This shaft takes the drive from a worm gearbox out to a belt pulley at the side of a rail robot.

Measure from the middle of the gearbox. Its hollow output, bore 10 with a keyway, runs from -22 to +22. A loose spacer fills 22 to 57, and the pulley, bore 10 with a keyway, sits from 57 to 71. Both keys are 3 x 3 x 8 to DIN 6885, centred at 0 and at 64. Everything on the shaft must be clamped endwise between washers at -22 and 71, and must come off for a change of belt.

Peak torque is 2.6 N m. The belt pulls sideways with up to 270 N at 65, and no bearing stands beyond the gearbox. Dry room; 120 a year.

The shaft is a cantilever from the gearbox: 270 N x (65 - 22) = 11.6 N m at the mouth of the hollow output. A 10 mm shaft has a section modulus of 98 mm³, so it bends at 118 MPa, reversing each turn. C45 carries that. Aluminium would tire.

The diameter stays 10 from end to end, so ground bar serves as it comes and nothing is turned down. It is faced to 92.4, from -21.7 to 70.7. That is 0.3 short of the stack at each end, so the washers clamp gearbox sleeve, spacer and pulley, and not the shaft.

Both ends are tapped M4, 10.5 deep, for the washers' screws. The two keyseats are 8 long and 1.8 deep. One lies inside the gearbox and one under the pulley, both away from the section that bends most.

The part in FreeCAD (millimetres):

```python
"""Cross shaft."""

import FreeCAD as App
import Part
from FreeCAD import Vector

AXLE_D = 10
AXLE_END = 70.7
KEY_W = 3
KEY_L = 8
KEYSEAT = 1.8
PULLEY_KEY_Y = 64
SLEEVE_HALF = 22
PY = Vector(0, 1, 0)
PZ = Vector(0, 0, 1)
NZ = Vector(0, 0, -1)
PITCH = {3: 0.5, 4: 0.7, 5: 0.8, 6: 1, 8: 1.25}
POINT = 0.3  # depth of a 118 degree drill point, in diameters


def tapped(m, at, along, depth):
    """The cutters of a blind tapped hole."""
    d = m - PITCH[m]
    drilled = depth + 2.5 * PITCH[m]
    return [
        Part.makeCylinder(m / 2, depth, at, along),
        Part.makeCylinder(d / 2, drilled, at, along),
        Part.makeCone(d / 2, 0, POINT * d, at + along * drilled, along),
    ]


def slot(z, length, width, y=0):
    """The outline of a slot along a shaft, in a plane y off its axis."""
    r = width / 2
    low, high = z - length / 2 + r, z + length / 2 - r
    a, b = Vector(-r, y, low), Vector(r, y, low)
    c, d = Vector(r, y, high), Vector(-r, y, high)
    return Part.Face(Part.Wire([
        Part.Arc(a, Vector(0, y, low - r), b).toShape(),
        Part.LineSegment(b, c).toShape(),
        Part.Arc(c, Vector(0, y, high + r), d).toShape(),
        Part.LineSegment(d, a).toShape(),
    ]))


def keyseat(z):
    return slot(z, KEY_L, KEY_W, AXLE_D / 2 - KEYSEAT).extrude(PY * KEY_W)


CROSS_START = 0.3 - SLEEVE_HALF
CROSS_KEYS = (0, PULLEY_KEY_Y)

shaft = Part.makeCylinder(AXLE_D / 2, AXLE_END - CROSS_START, Vector(0, 0, CROSS_START))
shaft = shaft.makeChamfer(0.5, [e for e in shaft.Edges if isinstance(e.Curve, Part.Circle)])

CROSS_HOLES = tapped(4, Vector(0, 0, AXLE_END), NZ, 10.5) + tapped(4, Vector(0, 0, CROSS_START), PZ, 10.5)
for cutter in CROSS_HOLES:
    shaft = shaft.cut(cutter)
for z in CROSS_KEYS:
    shaft = shaft.cut(keyseat(z))

result = shaft.removeSplitter()
Part.show(result)
```
